We need the front, load-carrying part of a drone's elevator, 100 a year. Everything is measured from the hinge line and the centre line. The fixed spar ahead of it is 8 mm high and 640 mm long, and its rear face is 1 mm ahead of the hinge line. Six pinned hinge points, 2.9 mm in diameter and 11 mm long, enter from the front at ±57.5, ±172.5 and ±287.5 mm. A control horn stands on top, 11.25 mm to the left; its foot runs from 3.5 to 19.5 mm behind the hinge line, and its tongue is 14.8 x 3 mm and 5.5 mm deep. A light trailing piece is bonded on, 20 mm behind the hinge line. The surface swings 25 degrees each way, and the horn puts in up to 0.68 N m.

One horn near the middle drives the whole span, so this piece is a torsion bar that also holds hinges. Spruce is light, holds glued hinge points, and routes cleanly. The section is 8 mm high, to match the spar, and 19.5 mm deep. Half the torque goes each way: 340 / (0.25 × 19.5 × 8²) = 1.1 MPa clear of the holes.

The nose decides whether it can swing. A square nose half a millimetre behind the hinge line would reach 1.24 mm ahead of it at 25 degrees, and hit the spar. So the nose is bevelled by 30 degrees above and below, down to a 1 mm land, and stays behind the hinge line at full throw.

The hinge holes are 3 mm wide and 11 mm deep. The horn's slot is 15 x 3.2 mm and 6 mm deep, so the tongue has glue all round and 2 mm of wood remains below.

The model, in OpenSCAD:

```openscad
// Elevator. Its spruce front half takes horn and hinges, and carries the torque to the tips.

$fn = 96;
eps = 0.01;

LEAD_IN = 0.5;
NOSE_GAP = 0.5;
NOSE_LAND = 1;
BEVEL = 30;
HINGE_HOLE = 3;
HINGE_L = 11;
ARM_R = 15;
TAIL_SERVO_AT = [31, 704];
BALL_H = 7;
HORN_T = 2.5;
TAIL_FOOT = [3.5, 19.5];
HORN_SLOT_W = 3.2;
HORN_SLOT_DEPTH = 6;
BALL_OFF = (HORN_T + BALL_H) / 2;
TAIL_T = 8;
TAIL_HALF = 320;
ELEVATOR_HINGES = [for (k = [0:5]) 115 * (k - 2.5)];
SURFACE_FLAT = 20;
ELEVATOR_HORN_X = TAIL_SERVO_AT[0] - ARM_R - BALL_OFF;

// Spruce section about the hinge line: bevelled nose and flat land.
module tail_section() {
    shoulder = NOSE_GAP + (TAIL_T - NOSE_LAND) / 2 * tan(BEVEL);
    polygon([
        [SURFACE_FLAT, TAIL_T / 2],
        [shoulder, TAIL_T / 2],
        [NOSE_GAP, NOSE_LAND / 2],
        [NOSE_GAP, -NOSE_LAND / 2],
        [shoulder, -TAIL_T / 2],
        [SURFACE_FLAT, -TAIL_T / 2]
    ]);
}

// Under a horn's foot, for its tongue
module horn_slot(foot) {
    hull()
        for (y = [foot[0] + LEAD_IN + HORN_SLOT_W / 2, foot[1] - LEAD_IN - HORN_SLOT_W / 2])
            translate([0, y])
                circle(d = HORN_SLOT_W);
}

// Blind holes for the hinge points, each with the drill's point.
module drill_along_y(places, depth) {
    for (place = places)
        translate(place)
            rotate([-90, 0, 0])
                rotate_extrude()
                    polygon([
                        [0, -eps],
                        [HINGE_HOLE / 2, -eps],
                        [HINGE_HOLE / 2, depth],
                        [0, depth + HINGE_HOLE / 2 / tan(59)]
                    ]);
}

module blade() {
    difference() {
        rotate([90, 0, 90])
            linear_extrude(height = 2 * TAIL_HALF, center = true)
                tail_section();
        translate([ELEVATOR_HORN_X, 0, TAIL_T / 2 - HORN_SLOT_DEPTH])
            linear_extrude(height = HORN_SLOT_DEPTH + eps)
                horn_slot(TAIL_FOOT);
        drill_along_y([for (x = ELEVATOR_HINGES) [x, NOSE_GAP, 0]], HINGE_L);
    }
}

blade();
```
